- Body of a suction module that lifts cartons by 32 foam cells.
- Datum: middle of its underside. The cells lie at a 50 mm pitch in two rows, ±27 mm from the centre line. Each has a screw-in M5 check valve from below, with a 6 mm thread and a head inside the foam.
- All cells share one vacuum of -75 kPa.
- A 25 x 110 mm ejector cartridge sits in one end and sucks 20 mm from that end. Its exhaust must leave at the other end.
- Both ends are closed by plates, 136 x 74 mm, on gaskets, with six M6 screws each.
- The frame above holds it by M8 screws at (±335, ±40).
- Carries about 60 kg. Cardboard dust.
- 200 a year.

Vacuum chamber, exhaust channel and screw walls all run the full length, so one extruded section provides them. The body is sawn to 800 mm, which holds sixteen cells in each row.

The section is 136 x 74 mm. Below lies a chamber of 92 x 30 mm over a 6 mm floor, just the valves' thread length. The side walls are 22 mm thick, to take the end screws and give the gaskets a sealing face. Above, a 22 mm channel carries the exhaust, with a hollow on each side to save weight. The top is 13 mm thick for the frame's M8 threads.

At one end the channel is drilled out to 25 mm for the ejector. One drilling from above, 20 mm from the end, passes through that seat into the chamber and connects the two. Its M16 mouth takes a screw plug, so no slanting hole is needed.

The part in FreeCAD (millimetres):

```python
"""Module body."""

import math
import FreeCAD as App
import Part
from FreeCAD import Vector


class Holes:
    """A pattern of holes in a face. kind: drill or tap."""

    def __init__(self, spots, d, depth, kind="drill", through=True, pitch=0):
        self.spots = spots
        self.d = d
        self.depth = depth
        self.kind = kind
        self.through = through
        self.pitch = pitch


def polar(r, angle):
    return r * math.cos(math.radians(angle)), r * math.sin(math.radians(angle))


def circle(r, count, first=0):
    return [polar(r, first + 360 * k / count) for k in range(count)]


def corners(x, y):
    return [(x, y), (-x, y), (-x, -y), (x, -y)]


def level(x, y, z, way=1):
    """A place whose z axis points up or down."""
    return App.Placement(Vector(x, y, z), App.Rotation(Vector(1, 0, 0), 0 if way > 0 else 180))


def endwise(x, y, z, way=1):
    """A place whose z axis points toward +x or -x."""
    turn = App.Rotation(Vector(0, 1, 0), Vector(0, 0, way), Vector(way, 0, 0), "ZXY")
    return App.Placement(Vector(x, y, z), turn)


SIDES = NEAR, FAR = -1, 1
PITCH = {3: 0.5, 4: 0.7, 5: 0.8, 6: 1, 8: 1.25, 10: 1.5, 12: 1.75, 16: 2, 20: 2.5, 24: 3}
FRAME = 730
BAR = 60
OUTER_BAR_AT = (FRAME - BAR) / 2
MODULE_WIDTH = 136
MODULE_HEIGHT = 74
MODULE_LENGTH = 800
MODULE_BOLT = 40
END_SPOTS = [(side * (MODULE_WIDTH / 2 - 14), MODULE_HEIGHT / 2 + z) for side in SIDES for z in (-22, 0, 22)]
EJECTOR = (25, 110)
EJECTOR_Z = 53
CHANNEL = 22
CELL_PITCH, CELL_ROW, CELL_COUNT = 50, 27, 16
SUCTION_SPOTS = [(CELL_PITCH * (k - (CELL_COUNT - 1) / 2), side * CELL_ROW) for k in range(CELL_COUNT) for side in SIDES]
CHECK_VALVE = 5
EJECTOR_PORT = 20
PLUG_AT = EJECTOR_PORT - MODULE_LENGTH / 2


def drill(body, place, holes):
    """A pattern of holes into a face. A blind thread is drilled three pitches deeper."""
    r, depth = holes.d / 2, holes.depth + 0.5 * holes.through
    hole = Part.makeCylinder(r, depth, Vector(0, 0, -depth))
    if holes.kind == "tap" and not holes.through:
        pitch = holes.pitch or PITCH[holes.d]
        hole = hole.fuse(Part.makeCylinder(r - pitch / 2, 3 * pitch, Vector(0, 0, -depth - 3 * pitch)))
    return body.cut([hole.transformed((place * level(x, y, 0)).toMatrix()) for x, y in holes.spots])


BOTTOM = level(0, 0, 0, -1)


def prism(points, length):
    corner_points = [Vector(-length / 2, y, z) for y, z in points]
    face = Part.Face(Part.makePolygon(corner_points + corner_points[:1]))
    return face.extrude(Vector(length, 0, 0))


def extruded(section, length):
    return prism(section[0], length).cut([prism(hollow, length) for hollow in section[1]])


CHAMBER_FLOOR, CHAMBER_TOP, MODULE_WALL = 6, 36, 22  # wide enough for the end screws, and for the gaskets to seal on


def module_section():
    """A vacuum chamber below, two hollows above, and between them the web that takes the ejector's channel."""
    a, h = MODULE_WIDTH / 2, MODULE_HEIGHT
    side = [(a - 2, 0), (a, 2), (a, 23), (a - 2, 25), (a, 27), (a, 47), (a - 2, 49), (a, 51), (a, h - 2), (a - 2, h)]
    chamber = [(a - MODULE_WALL, CHAMBER_FLOOR), (a - MODULE_WALL, CHAMBER_TOP)]
    hollow = [(19, 42), (a - MODULE_WALL, 42), (a - MODULE_WALL, h - 13), (19, h - 13)]
    flip = lambda points: [(-y, z) for y, z in points[::-1]]
    channel = [(y, EJECTOR_Z + z) for y, z in circle(CHANNEL / 2, 48)]
    return side + flip(side), [chamber + flip(chamber), hollow, flip(hollow), channel]


MODULE_TOP = level(0, 0, MODULE_HEIGHT)
MODULE_TAPS = Holes(corners(OUTER_BAR_AT, MODULE_BOLT), 8, 13, "tap")
MODULE_END_TAPS = Holes([(y, z - MODULE_HEIGHT / 2) for y, z in END_SPOTS], 6, 16, "tap", through=False)
MODULE_PORT = [Holes([(PLUG_AT, 0)], 16, 16, "tap", pitch=1.5), Holes([(PLUG_AT, 0)], 14.5, MODULE_HEIGHT - CHAMBER_TOP)]
CELL_TAPS = Holes(SUCTION_SPOTS, CHECK_VALVE, CHAMBER_FLOOR, "tap")
EJECTOR_FACE, EJECTOR_SEAT = endwise(-MODULE_LENGTH / 2, 0, EJECTOR_Z, -1), Holes([(0, 0)], *EJECTOR, through=False)  # the gasket holds the ejector against the drill's cone

body = extruded(module_section(), MODULE_LENGTH)
for holes in (MODULE_TAPS, *MODULE_PORT):
    body = drill(body, MODULE_TOP, holes)
body = drill(body, BOTTOM, CELL_TAPS)
body = drill(body, EJECTOR_FACE, EJECTOR_SEAT)
cone = Part.makeCone(EJECTOR[0] / 2, 0, 0.3 * EJECTOR[0], Vector(0, 0, -EJECTOR[1]), Vector(0, 0, -1))
body = body.cut(cone.transformed(EJECTOR_FACE.toMatrix()))
for side in (NEAR, FAR):
    body = drill(body, endwise(side * MODULE_LENGTH / 2, 0, MODULE_HEIGHT / 2, side), MODULE_END_TAPS)

result = body
Part.show(result)
```
